A pipe crawler is lowered into manholes on a rope sling. Each end of the sling has a flat eye, and your part holds that eye to the machine's side rail and lets it swivel.

The rail is a 4 mm stainless plate with a 5.5 mm hole; both faces can be reached during assembly. The eye is 2 mm thick and 13 mm across, with a 7.7 mm hole. Its rope barrel, 6.5 mm thick, begins 7 mm from the hole's centre, its axis 3.3 mm above the eye's base.

The crawler weighs 14.5 kg. Assume that one eye catches all of it with a jerk of three times the weight: 430 N across the axis. The eye must not come off, and it must stay free to turn when the rail joint is tight. The part lives in sewage. We build 200 machines a year with two each.

The eye has to turn while the joint is tight, so the part is a shouldered stud. A 7.5 mm journal, 2.3 mm long, bears on the rail and leaves the 2 mm eye 0.3 mm of end play. A 9.5 mm collar outside it cannot pass the 7.7 mm hole. It also stays clear of the rope barrel, which starts at 7 mm radius. The eye goes on from the threaded end, before the rail.

The M5 shank reaches 11 mm behind the shoulder: 4 mm for the rail and the rest for a lock nut. At 430 N the 5 mm shank sees 22 MPa in shear. The rope pulls 3.4 mm from the rail, which bends it with about 120 MPa.

Beyond the collar a 5 mm neck leads to a 9.5 mm head, with a 1.6 mm slot to hold the stud while the nut is tightened. It is turned from 303 bar, which cuts freely and does not rust away.

CAD program (CadQuery, mm):

```python
"""Sling stud."""

import cadquery as cq

SLING_THREAD = (-11, -3)

# Half section (radius, z), with the end chamfers drawn in
profile = [
    (0, SLING_THREAD[0]),
    (5 / 2 - 0.5, SLING_THREAD[0]),
    (5 / 2, SLING_THREAD[0] + 0.5),  # M5
    (5 / 2, 0),
    (7.5 / 2, 0),
    (7.5 / 2, 2.3),
    (9.5 / 2, 2.3),
    (9.5 / 2, 3.3),
    (5 / 2, 3.3),
    (5 / 2, 8.5),
    (9.5 / 2, 8.5),
    (9.5 / 2, 11 - 0.8),
    (9.5 / 2 - 0.8, 11),
    (0, 11),
]

result = (
    cq.Workplane("XZ")
    .polyline(profile)
    .close()
    .revolve(360, (0, 0, 0), (0, 1, 0))
    # slot to hold it by
    .faces(">Z")
    .workplane(origin=(0, 0, 11))
    .rect(10, 1.6)
    .cutBlind(-1.2)
)
```
